The work surface of a laboratory isolation table lies on a steel honeycomb and its rim, which measures 2,398 x 1,198 mm outside. Instruments bolt to it with M6 screws on 100 mm centres, and the honeycomb has an open cell, about 33 mm across, under every point of that grid counted from the table's centre. A single instrument foot may press with 500 N between cell walls. Holders with magnetic bases must grip, spills are wiped off with alcohol, and nothing may flake off the surface. 150 tables are built a year.

A surface that holds magnets, stands alcohol and can't flake points to bare ferritic stainless steel, so I choose 430; the common austenitic grades hardly hold a magnet.

The sheet is 5 mm thick, which gives an M6 screw four and a half threads below the countersink, without any insert. It also bridges the cells easily. Treating one as a clamped disk 33 mm across, under a foot 10 mm wide, I estimate about 15 MPa from 500 N.

The outline is laser cut to the rim's outer size, 2,398 x 1,198 mm. The holes form a grid of 23 x 11, 253 in all, centred on the sheet, which leaves 99 mm to each edge. They are drilled and tapped right through on a portal mill, and screws may run on into the open cells. Each mouth is countersunk to 7 mm, so that no raised thread lifts an instrument's base. The face is sanded at the end.

CAD program (CadQuery, mm):

```python
"""Top skin."""

import cadquery as cq

TOP_L = 2400
TOP_W = 1200
SKIN_T = 5
COVER_T = 1
SKIN_L, SKIN_W = TOP_L - 2 * COVER_T, TOP_W - 2 * COVER_T
GRID, GRID_X, GRID_Y, GRID_THREAD, GRID_MOUTH = 100, 23, 11, 6, 7  # M6 on every fourth place of the metric 25 table grid

result = (
    cq.Workplane("XY")
    .box(SKIN_L, SKIN_W, SKIN_T, centered=(True, True, False))
    .faces(">Z")
    .workplane()
    .rarray(GRID, GRID, GRID_X, GRID_Y)
    .cskHole(GRID_THREAD, GRID_MOUTH, 90)
)
```
